The back wall of a spice box has to hang the whole box on a cart's end wall, and lift off by hand without tools. Loaded, the box weighs about 3 kg, with its weight some 50 mm out from the cart.

Take the centre of the wall's outer face as datum. Two fixed studs are 28 mm above it and 120 mm to each side. Each has an 8 mm neck and a 12 mm head, whose underside is 1.3 mm off the cart's wall.

The box's floor and ends are one folded piece: end faces 174.2 mm to each side, floor's underside 61.2 mm below, tops of two short end flanges 61.2 mm above. Four upright 3 mm rivets join it to your part, 9 mm in from the datum face and 166 mm to each side.

The cart's worktop is 58 mm above the datum, so hands will wipe across the upper edge. Outdoors, 10,000 a year.

The studs leave 1.3 mm under their heads. A wall of 0.8 mm DC01 fits with 0.5 mm to spare, enough to slide and too little to rattle much.

Two keyholes do the hanging. A 14 mm eye passes over the stud's head, then the box drops 12 mm and a 9 mm slot rests on the neck. Weight keeps it there. About 15 N hangs on each stud, and the box's lean pulls outwards with only some 8 N each.

The upper edge stands 4 mm above the worktop, where a raw edge would cut a hand. It is hemmed inwards over 6 mm, which also stiffens it.

A 15 mm ledge under the floor, 8 mm end returns and two upper tabs locate the folded piece and take the rivets in 3.3 mm holes. The wall is pierced flat, bent on the brake and powder coated.

The model, in CadQuery:

```python
"""Box back. Its upper edge stands above the worktop, and is hemmed."""

import cadquery as cq

HEIGHT = 800
RELIEF = 3
RIVET_HOLE = 3.3
BOX_LENGTH = 350
BOX_HEIGHT = 124
BOX_SHEET = 0.8
BOX_TOP = HEIGHT + 4
BOX_RETURN = 8
BOX_LEDGE = 15
BOX_TAB = 20
BOX_RIVET_IN = 9
BOX_STUD_Y, BOX_STUD_Z, BOX_HEM = 120, HEIGHT - 30, 6
STUD_D = 8
KEY_SLOT, KEY_EYE, KEY_DROP = 9, 14, 12
SIDES = (-1, 1)


def flange(plane, edge, height, width):
    """A bent edge strip, its outer face at edge along the plane's x; the inside radius is one thickness."""
    t = BOX_SHEET
    return (
        cq.Workplane(plane)
        .moveTo(edge - RELIEF, 0)
        .lineTo(edge - 2 * t, 0)
        .tangentArcPoint((edge, 2 * t), relative=False)
        .lineTo(edge, height)
        .lineTo(edge - t, height)
        .lineTo(edge - t, 2 * t)
        .tangentArcPoint((edge - 2 * t, t), relative=False)
        .lineTo(edge - RELIEF, t)
        .close()
        .extrude(width / 2, both=True)
    )


def keyhole():
    """Hangs on a stud at the origin."""
    slot = (
        cq.Workplane("XY")
        .center(0, (STUD_D - KEY_SLOT - KEY_DROP) / 2)
        .slot2D(KEY_DROP + KEY_SLOT, KEY_SLOT, 90)
        .extrude(BOX_SHEET)
    )
    eye = cq.Workplane("XY").center(0, -KEY_DROP).circle(KEY_EYE / 2).extrude(BOX_SHEET)
    return slot.union(eye)


def box_wall():
    """Origin in the middle of the outer face; y up, z into the box. Returns at the ends, a ledge below, two rivet tabs above."""
    length, height = BOX_LENGTH - 2 * RELIEF, BOX_HEIGHT - 2 * RELIEF
    end_return = flange("XZ", BOX_LENGTH / 2, BOX_RETURN, height)
    ledge = flange("YZ", BOX_HEIGHT / 2, BOX_LEDGE, length).rotate((0, 0, 0), (0, 0, 1), 180)
    tab = flange("YZ", BOX_HEIGHT / 2, BOX_LEDGE, BOX_TAB - RELIEF).translate(
        ((BOX_LENGTH - RELIEF - BOX_TAB) / 2, 0, 0)
    )

    wall = cq.Workplane("XY").rect(length, height).extrude(BOX_SHEET).union(ledge)
    for part in (end_return, tab):
        wall = wall.union(part).union(part.mirror("YZ"))
    wall = wall.edges("|Y").edges(">Z").fillet(3)

    rivets = (
        cq.Workplane("XZ")
        .pushPoints([(s * (BOX_LENGTH / 2 - BOX_RIVET_IN), BOX_RIVET_IN) for s in SIDES])
        .circle(RIVET_HOLE / 2)
        .extrude(BOX_HEIGHT, both=True)
    )
    return wall.cut(rivets)


t = BOX_SHEET
fold = BOX_HEIGHT / 2 - 1.5 * t
hem = (
    cq.Workplane("YZ")
    .lineTo(fold, 0)
    .threePointArc((BOX_HEIGHT / 2, 1.5 * t), (fold, 3 * t))
    .lineTo(BOX_HEIGHT / 2 - BOX_HEM, 3 * t)
    .lineTo(BOX_HEIGHT / 2 - BOX_HEM, 2 * t)
    .lineTo(fold, 2 * t)
    .threePointArc((fold + t / 2, 1.5 * t), (fold, t))
    .lineTo(0, t)
    .close()
    .extrude(BOX_LENGTH / 2 - BOX_TAB - RELIEF, both=True)
)
wall = box_wall().union(hem)
for s in SIDES:
    wall = wall.cut(keyhole().translate((s * BOX_STUD_Y, BOX_STUD_Z - BOX_TOP + BOX_HEIGHT / 2, 0)))

result = wall
```
